If a window robot falls, this piece ties its safety cable to the shell. Four plastic bosses for 2.9 mm screws stand at x ±8, y ±7 mm, their tops on one plane. The 5 mm cable runs along y between them, over two cross ribs that lie 4 mm below that plane at y 0 and y 7, and leaves toward +y. Its aramid core member is knotted to this piece and pulls with up to 800 N toward +y should the reel jam. Edges touch the cable's jacket and the bare fibres, the air is damp, and production is 200,000 a year.

800 N on a knot calls for metal, and a flat plate is enough, because the bosses already set the height. The cable is pinched from 5 to 4 mm between plate and ribs. That steadies the jacket, while the aramid takes the pull.

The plate is 26 × 24 × 2 mm, pierced, coined at the eye and blanked from galvanised steel in one progressive tool. The aramid goes through a 4 mm eye at y −6, behind the cable's pinch. The aramid is only the core of a 5 mm cable, so it bears on its own width and not on the eye's. At about 1.5 mm wide, and bent over the eye's 0.8 mm radius, it presses with 800 / (1.5 × 0.8) = 667 MPa, above the 140 MPa at which this soft grade may start to yield, so a fall can dent the eye. It can't tear out: 16 mm of metal lie ahead of it, and two shear planes of 16 × 2 mm bear only 12.5 MPa.

The eye lies midway between the screws in x, so both sides share the load. Each of the four screws takes about 200 N, and each 3.2 mm hole keeps 3.4 mm of metal to the edge. The blanks are tumbled, because a burr would cut the fibres. That isn't enough at the eye: tumbling alone leaves square edges a radius of only 0.1 to 0.2 mm, which can still cut aramid under 800 N. So the eye has a radius of 0.8 mm coined on both faces, about as gentle as the bends in the knot itself. Between the two, 0.4 mm of its wall stays straight.

The part in CadQuery (millimetres):

```python
"""Cable clamp."""

import cadquery as cq

CLEAR = 3.2
CLAMP_SCREW = (8, 7)
CLAMP_T = 2
EYE_D, EYE_R = 4, 0.8  # the radius is coined on both faces, so that the edges don't cut the aramid

x, y = CLAMP_SCREW

plate = (
    cq.Workplane("XY")
    .box(2 * x + 10, 2 * y + 10, CLAMP_T, centered=(True, True, False))
    .edges("|Z")
    .fillet(3)
    .faces(">Z")
    .workplane()
    .rarray(2 * x, 2 * y, 2, 2)
    .hole(CLEAR)
    .pushPoints([(0, -y + 1)])
    .hole(EYE_D)
)

clamp = (
    plate.edges("%CIRCLE")
    .filter(lambda edge: abs(edge.radius() - EYE_D / 2) < 1e-3)
    .fillet(EYE_R)
)

result = clamp
```
